Each finger of an air gripper carries a jaw and rides on two 10 mm shafts, while two shafts of the opposite finger pass through it. Datum: the inner face, midway between the jaw holes, Z up.

- Jaw: two M6 threads at Y ±15.
- Own shafts: a rack at Y −14.1, Z 50 and a piston rod at Y 15, Z 30. Their shoulders lie in the plane of the inner face, each on a 13 x 1.2 mm washer. The studs are M6, 19 mm long, with a 6.96 mm pilot over the first 6 mm. The rack's stud has two upright flats, 6.11 mm across, and the finger must keep them upright.
- Passing shafts: Y 14.1, Z 50 and Y −15, Z 30.
- Nuts 6 mm high on 1 mm spring washers, turned by a 10 mm socket.
- The machine's mounting plate is at Z 60.
- Load: 282 N along the stroke, 40 mm below the jaw holes.
- Dusty indoor air; 10,000 a year.

Strength does not set the thickness. Where the finger is thinnest, 282 N at 54 mm gives only about 11 MPa. The nuts set it: 17 mm allows 6 mm recesses and leaves 9.8 mm of metal between nut seat and washer.

The side profile is constant across the width, so the finger is sawn from a stepped 6061-T6 extrusion, 54 mm wide and 69 mm high. The lowest 24 mm is 12.5 mm thick, which saves about 16 g.

A reamed 7 mm hole locates the finger on the piston rod. The rack gets an upright slot, 6.2 x 7.8 mm. It is close across the flats and loose in height, so it stops rotation without fighting the hole over the distance between the shafts.

The passing shafts get 12 mm holes, 1 mm clear all round, because their own bushes guide them. The 16 mm nut recesses admit a socket. The upper one leaves 1 mm of wall under the top edge, which I accept. Anodising resists wear and dust.

The model, in CadQuery:

```python
"""Finger. The origin is the middle of the inner face's lower edge, 10 mm below the datum between the jaw holes: Z here is 10 more than in the brief."""

import cadquery as cq

EDGE = 0.3
PROFILE_R = 0.5
M6 = 6
HEIGHT = 70
RACK_Y, RACK_DROP = 14.1, 10  # drops are measured down from the mounting face
ROD_Y, ROD_DROP = 15, 30
FINGER_W, FINGER_H, FINGER_T = 54, 69, 17
TIP_T, TIP_H = 12.5, 24
JAW_PITCH, JAW_Z = 30, 10  # M6 holes for the user's jaws
PASS_D = 12
NUT_ROOM_D, NUT_ROOM_DEPTH = 16, 6
PILOT = 7
KEYWAY_W, KEYWAY_H, KEYWAY_R = 6.2, 7.8, 2.2  # an upright slot on the rack's two flats clocks both finger and rack
WASHER_T = 1.2
WASHER_ROOM_D = 13.2
SIDES = (1, -1)
RACK_HOLE, ROD_HOLE = (-RACK_Y, HEIGHT - RACK_DROP), (ROD_Y, HEIGHT - ROD_DROP)
STUD_HOLES = [RACK_HOLE, ROD_HOLE]
JAW_HOLES = [(s * JAW_PITCH / 2, JAW_Z) for s in SIDES]


def finger_outline():
    """Corners (x, z) of the finger's extruded section."""
    return [(0, 0), (TIP_T, 0), (TIP_T, TIP_H), (FINGER_T, TIP_H), (FINGER_T, FINGER_H), (0, FINGER_H)]


finger = (
    cq.Workplane("XZ")
    .polyline(finger_outline())
    .close()
    .extrude(FINGER_W / 2, both=True)
    .edges("|Y")
    .fillet(PROFILE_R)
    .faces("<Y or >Y")
    .edges()
    .chamfer(EDGE)
)

nut_rooms = (
    cq.Workplane("YZ")
    .workplane(offset=FINGER_T)
    .pushPoints(STUD_HOLES)
    .circle(NUT_ROOM_D / 2)
    .extrude(-NUT_ROOM_DEPTH)
)
washer_rooms = cq.Workplane("YZ").pushPoints(STUD_HOLES).circle(WASHER_ROOM_D / 2).extrude(WASHER_T)
finger = finger.cut(nut_rooms).cut(washer_rooms).faces("<X").edges("%CIRCLE").chamfer(EDGE)

pilot = cq.Workplane("YZ").center(*ROD_HOLE).circle(PILOT / 2).extrude(FINGER_T)
keyway = (
    cq.Workplane("YZ")
    .center(*RACK_HOLE)
    .rect(KEYWAY_W, KEYWAY_H)
    .extrude(FINGER_T)
    .edges("|X")
    .fillet(KEYWAY_R)
)
# the mouths of the pilot and the keyway, on the washer rooms' floors
finger = (
    finger.cut(pilot)
    .cut(keyway)
    .edges()
    .filter(lambda e: abs(e.Center().x - WASHER_T) < 1e-3 and e.BoundingBox().ylen < WASHER_ROOM_D - 1)
    .chamfer(EDGE)
)

for out, plate, tip in ((1, FINGER_T, TIP_T), (-1, 0, 0)):
    plate_plane = cq.Plane(origin=(plate, 0, 0), xDir=(0, out, 0), normal=(out, 0, 0))
    tip_plane = cq.Plane(origin=(tip, 0, 0), xDir=(0, out, 0), normal=(out, 0, 0))
    finger = (
        finger.copyWorkplane(cq.Workplane(plate_plane))
        .pushPoints([(-out * y, z) for y, z in STUD_HOLES])
        .cskHole(PASS_D, PASS_D + 2 * EDGE, 90)
        .copyWorkplane(cq.Workplane(tip_plane))
        .pushPoints([(out * y, z) for y, z in JAW_HOLES])
        .cskHole(M6, M6 + 2 * EDGE, 90)
    )

result = finger
```
